This is the outer side member of an exoskeleton's lower leg, from knee to ankle. Distances run down from the knee axle.

- Ankle axle at 350 mm. Both axles run in bushes of 11 mm outside diameter.
- The thigh member ends in a gear sector, module 2, 12 teeth to the circle, 25° pressure angle, a tooth on its centreline. Its axle is 24 mm above; this part must mesh with it through 45°.
- Axle shoulders leave 6.3 mm for this part and a 0.5 mm shim on each side.
- Stop pins, 8 mm across, meet it with their centres 14 mm off its centreline, and, measured along it, 13 mm from the knee axle and 8 mm from the ankle axle.
- A strut's 6 mm pin passes at 228 mm; its bracket has screws at 257.5 and 269 mm. It pushes with up to 500 N, 18 mm outward of the member's middle plane: nearly along the member at the straight knee, nearly square to it at full bend.
- Cuffs, each on two 4 mm rivets 32 mm apart, centred at 84 and 168 mm.
- M3 points: cable clips at 126 and 287 mm, 5 mm ahead of the centreline; sensor bracket at 304 mm, 5.5 mm either side of it.
- Ten a year, each to its wearer's length.

Everything here lies in one plane and the length changes with the wearer, so the bar is laser-cut from 5 mm 7075-T6 with its gear sector in one piece. Five millimetres and two shims leave 0.3 mm of play between the shoulders.

If the upper cuff alone holds the leg, the strut bends the bar with 500 × 144 = 72 N m. At 25 mm width, less a rivet hole, the section modulus is 519 mm³: 139 MPa, against a yield near 500. Standing 18 mm off the bar's middle, the push also bends it on the flat, with up to 500 × 18 = 9 N m near the straight knee. That way the section modulus is 87 mm³: 103 MPa. The two peak at opposite ends of the knee's travel, and together they stay under 180 MPa.

At both ends the bar narrows to 20 mm, because the stop pins' flanks stand 10 mm off the centreline.

The sector has eight teeth with a gap on the centreline, to take the thigh member's tooth. Root fillets of R0.7 ease the stress there.

The bush seats are reamed to 11 mm in a jig, since they set the gear's centres. The bracket's M5 and the small M3 threads are cut in the bar itself. Hard anodising protects the teeth, and the edges are rounded by hand. The bush seats and threads are plugged for the anodising, which would close a seat by about 0.05 mm.

CAD program (CadQuery, mm):

```python
"""Shank bar. X points backward and Y down the leg, from the knee axle at the origin.

CLIP_AT, SHANK_BANDS, LOWER_PIVOT and FORK_BOLTS count upward, so they are negative.
"""

import math
import cadquery as cq

SHANK = 350
EDGE = 0.3
RIVET_HOLE = 4.1
BAR_T, BAR_B, BAR_NECK, NECK_L = 5, 25, 20, 32  # thickness, width, width at a pivot and the length of that
SECTOR_MODULE, SECTOR_TEETH, SECTOR_ANGLE, SECTOR_PLAY = 2, 12, 25, 0.25
SECTOR_FILLET = 0.7  # at the teeth's roots
BUSH_D = 11
CLIP_AT = (-126, -287)
CLIP_U = -5
BAND_RIVETS = (-16, 16)
SHANK_BANDS = (-84, -168)
LOWER_PIVOT = -228
PIN_HOLE = 6.2
FORK_BOLTS = (-29.5, -41)
BRACKET_SCREW = (46, 5.5)


def sind(angle):
    return math.sin(math.radians(angle))


def cosd(angle):
    return math.cos(math.radians(angle))


BRACKET_SCREWS = [(side * BRACKET_SCREW[1], BRACKET_SCREW[0]) for side in (-1, 1)]


def gear(module, teeth, play, pressure, at, thickness):
    """An involute spur gear with teeth at the given angles only, centred on the XY plane."""
    pitch = module * teeth / 2
    base, root, tip = pitch * cosd(pressure), pitch - 1.25 * module, pitch + module
    middle = (base + tip) / 2

    def involute(r):
        return math.degrees(math.sqrt((r / base) ** 2 - 1) - math.acos(base / r))

    def half(r):
        return 90 / teeth - math.degrees(play / 2 / pitch) + involute(pitch) - involute(max(r, base))

    def polar(r, angle):
        return r * cosd(angle), r * sind(angle)

    def flank(r, angle, side):
        return polar(r, angle + side * half(r))

    outline = cq.Workplane("XY", origin=(0, 0, -thickness / 2)).moveTo(*flank(root, at[0], -1))
    for angle, following in zip(at, [*at[1:], at[0] + 360]):
        outline = (
            outline.lineTo(*flank(base, angle, -1))
            .threePointArc(flank(middle, angle, -1), flank(tip, angle, -1))
            .threePointArc(polar(tip, angle), flank(tip, angle, 1))
            .threePointArc(flank(middle, angle, 1), flank(base, angle, 1))
            .lineTo(*flank(root, angle, 1))
            .threePointArc(polar(root, (angle + following) / 2), flank(root, following, -1))
        )
    return outline.close().extrude(thickness)


def reamer(d, thickness):
    """The cutter for a close hole through a wall that lies about the XY plane, with a lead-in at each end."""
    r, z = d / 2, thickness / 2
    return (
        cq.Workplane("XZ")
        .polyline([
            (0, -z - 0.1), (r + EDGE + 0.1, -z - 0.1), (r, EDGE - z),
            (r, z - EDGE), (r + EDGE + 0.1, z + 0.1), (0, z + 0.1),
        ])
        .close()
        .revolve(360, (0, 0), (0, 1))
    )


def band_rivets(*bands):
    return [(0, band + off) for band in bands for off in BAND_RIVETS]


# the gear sector at the knee
tooth_pitch = 360 / SECTOR_TEETH
sector = gear(
    SECTOR_MODULE, SECTOR_TEETH, SECTOR_PLAY, SECTOR_ANGLE,
    [270 + tooth_pitch * (k - 3.5) for k in range(8)], BAR_T,
)

# the bar, narrower at both pivots and round at the lower end
heel = BAR_NECK / 2 * sind(tooth_pitch / 2)
side = [
    (BAR_NECK / 2, heel), (BAR_NECK / 2, NECK_L), (BAR_B / 2, NECK_L + 8),
    (BAR_B / 2, SHANK - NECK_L - 8), (BAR_NECK / 2, SHANK - NECK_L), (BAR_NECK / 2, SHANK),
]
bar = (
    cq.Workplane("XY", origin=(0, 0, -BAR_T / 2))
    .polyline(side)
    .threePointArc((0, SHANK + BAR_NECK / 2), (-BAR_NECK / 2, SHANK))
    .polyline([(-x, y) for x, y in side[-2::-1]], includeCurrent=True)
    .close()
    .extrude(BAR_T)
    .union(sector)
)

# the teeth's roots
root = SECTOR_MODULE * (SECTOR_TEETH / 2 - 1.25)
bar = (
    bar.edges("|Z")
    .filter(lambda e: math.hypot(e.Center().x, e.Center().y) < root + 0.001)
    .fillet(SECTOR_FILLET)
)

# the bush holes at both pivots
bush_hole = reamer(BUSH_D, BAR_T)
bar = bar.cut(bush_hole).cut(bush_hole.translate((0, SHANK, 0)))

result = (
    bar.faces(">Z").workplane(origin=(0, 0, 0))
    .pushPoints(band_rivets(*(-v for v in SHANK_BANDS))).hole(RIVET_HOLE)
    .pushPoints([(0, -LOWER_PIVOT)]).hole(PIN_HOLE)
    .pushPoints([(0, -LOWER_PIVOT - v) for v in FORK_BOLTS]).hole(5)
    .pushPoints([(CLIP_U, -v) for v in CLIP_AT]).hole(3)
    .pushPoints([(u, SHANK - v) for u, v in BRACKET_SCREWS]).hole(3)
)
```
